In a push-in fitting for 8 mm tube (up to 8.15 mm), an O-ring seals the tube and a ring of sharp steel teeth grips it just behind. This part keeps the two apart. It lies in a 13.5 mm bore against a step whose opening is 11.8 mm; the O-ring beyond pushes on it with 72 N at 1.5 MPa. The toothed ring's flat rim, 11.9 to 13.3 mm across, lies 3.7 mm behind the step and must be free to twist slightly. From the rim the teeth lean toward the step, reaching 1.1 mm at rest and somewhat further when spread to an 8.3 mm circle. Oil and water are present, at -20 to +60 °C. The need is 50,000 a year.

The load is small and the shape is a simple cup, so acetal, injection moulded, suits the quantity and stands up to oil and water.

A floor 0.8 mm thick faces the O-ring. Its 8.3 mm hole clears the largest tube by 0.15 mm on diameter, which leaves little gap for the rubber to creep into. Behind the floor the inside opens as a cone from 9.2 to 12.4 mm, giving the teeth room to spread. A 0.4 mm fillet rounds the cone's foot.

The ring is 3.5 mm long in a 3.7 mm space, so the toothed rim has 0.2 mm in which to twist. The outside tapers by 1° from 13.3 mm at the open end, for release from the mould. With no undercut, a plain two-part mould is enough.

CAD program (CadQuery, mm):

```python
"""Backing ring."""

from math import radians, tan
import cadquery as cq

PLAY = 0.1
LOOSE = 0.3
TUBE_D = 8  # ISO 14743 push-in tube
BACKING_L, BACKING_FLOOR, BACKING_FILLET, DRAFT = 3.5, 0.8, 0.4, 1
BACKING_CONE_D, BACKING_RIM_D = 9.2, 12.4  # room for the spread teeth
BUSH_SEAT_D = 13.5
GRAB_D = BUSH_SEAT_D - 2 * PLAY


def half_section(*corners):
    """Sketches the outline of a turned piece from (diameter, z) corners."""
    return cq.Workplane("XZ").polyline([(d / 2, z) for d, z in corners]).close()


hole, front_d = TUBE_D + LOOSE, GRAB_D - 2 * BACKING_L * tan(radians(DRAFT))
ring = (
    half_section((hole, 0), (front_d, 0), (GRAB_D, BACKING_L), (BACKING_RIM_D, BACKING_L),
                 (BACKING_CONE_D, BACKING_FLOOR), (hole, BACKING_FLOOR))
    .revolve(360, (0, 0, 0), (0, 1, 0))
    .edges("%CIRCLE")
    .filter(lambda e: abs(2 * e.radius() - BACKING_CONE_D) < 1e-4)
    .fillet(BACKING_FILLET)
)

result = ring
```
